A gearmotor swings a rod through this lever, 45° each way, to move a simulator's cabin. Datum: the output axis, at the flange face.

The flange is 76 mm across. It has four M10 threads on a 40 mm square, a centring spigot 24 mm in diameter, and an 8.04 mm slip hole for an 8 × 30 dowel, 28 mm from the axis toward the rod. At 200 mm radius sits a turned stand-off with a 44 mm foot and a 22 × 5 mm spigot. An M16 bolt from outside clamps it. The rod's ball is centred 68 mm beyond your outer face.

Peak torque is 800 N m, and the rod force reaches 3.5 kN in any direction across the axis. In some positions a fixed beam passes 15 mm behind the lever's tip. 24 a year, indoors.

With only 15 mm behind the tip there is no room for an M16 nut, so the bolt screws into the crank itself. A 25 mm thickness leaves 19 mm of thread under the spigot's seat, which is 6 mm deep so that the spigot can't bottom. It also grips 20 mm of the dowel, which is pressed in and stands 10 mm proud to enter the flange.

The bar is 64 mm wide at the flange and tapers to 44 mm at the tip, the width of the stand-off's foot. Peak torque means 4 kN at the pin. At the flange's edge that bends the bar with 648 N m, or 38 MPa. A rod pulling along the lever bends it flatwise with 3.5 kN × 80.5 mm = 282 N m, about 58 MPa just inside the foot. Peak torque also twists the bar there, with 4 kN × 80.5 mm = 322 N m. That is about 46 MPa of shear, which counts like 79 MPa of tension and is the highest of the three; normalised C45 yields at about 300 MPa.

C45 gives the thread and press fit a firm seat. The piece is milled because both faces carry located bores. Those bores have lead-in chamfers, and the outline is broken 0.3 mm for hands. It is zinc plated with the fits masked.

The model, in FreeCAD:

```python
"""Crank."""

import FreeCAD as App
import Part
from FreeCAD import Vector

Z = Vector(0, 0, 1)

LEAD_IN = 0.5
EDGE_BREAK = 0.3  # milled on the outline, which a hand meets
PILOT_D = 24
FLANGE_SCREW = 20
DOWEL_X = 28
DOWEL_D = 8
DOWEL_SEAT_D = DOWEL_D - 0.02
CRANK_R, CRANK_T, CRANK_W, CRANK_TAIL, CRANK_TIP_R = 200, 25, 64, 38, 22
SPIGOT_D = 22
SPIGOT_L = 5


def grid(w, h, at=(0, 0)):
    return [(at[0] + u * w / 2, at[1] + v * h / 2) for u, v in ((-1, -1), (1, -1), (1, 1), (-1, 1))]


def rims(part):
    """The outlines of a piece's two end faces along Z."""
    box = part.BoundBox
    return [e for e in part.Edges if abs(e.CenterOfMass.z - box.Center.z) > box.ZLength / 4]


def countersunk(d, depth, at, z):
    """A hole's cutter from its mouth along z, with a 90 degree lead-in."""
    r = d / 2 + LEAD_IN
    return Part.makeCylinder(d / 2, depth, at, z).fuse(Part.makeCone(r, 0, r, at, z))


CRANK_SCREWS = grid(2 * FLANGE_SCREW, 2 * FLANGE_SCREW)


def crank_outline():
    points = [
        Vector(CRANK_R, CRANK_TIP_R, 0),
        Vector(CRANK_TAIL, CRANK_W / 2, 0),
        Vector(-CRANK_TAIL, CRANK_W / 2, 0),
        Vector(-CRANK_TAIL, -CRANK_W / 2, 0),
        Vector(CRANK_TAIL, -CRANK_W / 2, 0),
        Vector(CRANK_R, -CRANK_TIP_R, 0),
    ]
    edges = [Part.LineSegment(a, b).toShape() for a, b in zip(points, points[1:])]
    edges.append(Part.Arc(points[-1], Vector(CRANK_R + CRANK_TIP_R, 0, 0), points[0]).toShape())
    return Part.Face(Part.Wire(edges))


crank = crank_outline().extrude(Z * CRANK_T)
tail_corners = [
    e for e in crank.Edges
    if e.BoundBox.ZLength > CRANK_T / 2 and abs(e.CenterOfMass.x + CRANK_TAIL) < 0.01
]
crank = crank.makeFillet(4, tail_corners)
crank = crank.makeChamfer(EDGE_BREAK, rims(crank))

for x, y in CRANK_SCREWS:
    crank = crank.cut(Part.makeCylinder(5.5, CRANK_T + 2, Vector(x, y, -1)))

# M16 under the stand-off's seat
crank = crank.cut(Part.makeCylinder(8, CRANK_T + 2, Vector(CRANK_R, 0, -1)))
crank = crank.cut(countersunk(SPIGOT_D, SPIGOT_L + 1, Vector(CRANK_R, 0, CRANK_T), -Z))

for x, d in ((0, PILOT_D), (DOWEL_X, DOWEL_SEAT_D)):
    crank = crank.cut(countersunk(d, CRANK_T + 1, Vector(x, 0, 0), Z))

result = crank
Part.show(result)
```
